Design the ram that carries the lever's force to the upper die of a hand badge press. Heights are from the top of the stack that it pushes on, with the ram raised.

It slides 20 mm in a 13 mm bore, about 32 mm long, in a plastic head. A hardened roller, 30 mm across and 9 wide, bears on its top at 66.6 mm. During the stroke the roller runs from 10.8 mm in front of the ram's axis to 3.8 mm behind it. At full stroke the ram must also land on the collar round its bore, which is then 60.6 mm above the stack. Ribs either side of the top stand 22 mm apart.

The stack below is a washer, a plate and a plug, 8.1 mm thick together, with holes of 10.17 mm or a little more to be centred. An M6 × 16 screw with a 1.6 mm washer holds it from underneath. Peak force is 2.5 kN. Volume: 30,000 a year.

The roller's line contact settles the material: 0.418·√(2500 × 206 000/(15 × 9)) ≈ 820 MPa. I use case-hardening steel 16MnCr5, cold headed, with the head hardened, head and shank ground, and the whole nickel plated.

The head is 28 mm long, so the roller stays 3.2 mm inside its end at the start of the stroke. It is 21 mm wide, so its flats run between the ribs and keep it from turning far. At 6 mm thick its underside lies at 60.6 mm, where the collar stops it. A 0.6 mm radius joins it to the shank.

The shank is 12.9 mm, with 0.1 mm of play in the bore. Below its shoulder a 10 mm pilot, 8.1 mm long, centres the stack. Its length equals the stack's, so the screw's washer tightens on steel and doesn't crush the plastic. The M6 thread is 18 mm deep.

The part in FreeCAD (millimetres):

```python
"""Ram."""

from math import radians, sin

import FreeCAD as App
import Part
from FreeCAD import Vector

WALL = 3.5
M5 = 5
M6 = 6
WASHER_T = 1.6
PITCH, MOUTH, CHAMFER = {M5: 0.8, M6: 1}, 0.2, 0.4
TAP_DEPTH = 18
UPPER_Z = 60.5
UPPER_H = 19
MODE_GAP = 8
PLATE_T = 7
PLATE_Z = UPPER_Z + UPPER_H + MODE_GAP
PLUG_RECESS = 8
PLUG_Z = UPPER_Z + PLUG_RECESS
PLUG_H = PLATE_Z + PLATE_T - WALL - PLUG_Z
HUB_FLOOR = 4
WASHER_SEAT = 1
HEAD_Z = 103
PIVOT_H = 76.5
PIVOT_Z = HEAD_Z + PIVOT_H
ROLLER_D = 30
ROLLER_ARM, ROLLER_DIP = 25, 6.5
ROLLER_DROP = ROLLER_ARM * sin(radians(ROLLER_DIP))
RAM_BORE, RAM_PLAY, HEADED_R = 13, 0.1, 0.6
RAM_D = RAM_BORE - RAM_PLAY
RAM_HEAD_L, RAM_HEAD_W, RAM_HEAD_H, RAM_HEAD_R = 28, 21, 6, 10  # its flats run between the cheeks' ribs
RAM_Z = PLATE_Z + PLATE_T - WASHER_SEAT + WASHER_T
RAM_L = PIVOT_Z - ROLLER_DROP - ROLLER_D / 2 - RAM_Z
PILOT_D, PILOT_L = 10, RAM_Z - PLUG_Z - PLUG_H + HUB_FLOOR  # centres plate and plug; the centre screw tightens on its end


def tapped(body, z, thread, depth):
    """A countersunk tapped hole, drilled three pitches deeper."""
    base = Vector(0, 0, z)
    mouth_r = thread / 2 + MOUTH
    body = body.cut(Part.makeCylinder(thread / 2, depth, base))
    body = body.cut(Part.makeCone(mouth_r, 0, mouth_r, base))
    return body.cut(Part.makeCylinder((thread - PITCH[thread]) / 2, depth + 3 * PITCH[thread], base))


head = Part.makeBox(
    RAM_HEAD_L, RAM_HEAD_W, RAM_HEAD_H,
    Vector(-RAM_HEAD_L / 2, -RAM_HEAD_W / 2, RAM_L - RAM_HEAD_H),
)
head = head.makeFillet(RAM_HEAD_R, [e for e in head.Edges if e.BoundBox.ZLength > RAM_HEAD_H / 2])

ram = head.fuse(Part.makeCylinder(RAM_D / 2, RAM_L - RAM_HEAD_H))
neck = [
    e for e in ram.Edges
    if isinstance(e.Curve, Part.Circle)
    and abs(e.Curve.Radius - RAM_D / 2) < 1e-4
    and e.Curve.Center.z > RAM_L / 2
]
ram = ram.makeFillet(HEADED_R, neck)

pilot = Part.makeCylinder(PILOT_D / 2, PILOT_L, Vector(0, 0, -PILOT_L))
pilot = pilot.makeChamfer(CHAMFER, [e for e in pilot.Edges if e.BoundBox.ZMax < -PILOT_L / 2])
ram = ram.fuse(pilot)

ram = tapped(ram, -PILOT_L, M6, TAP_DEPTH)

result = ram
Part.show(result)
```
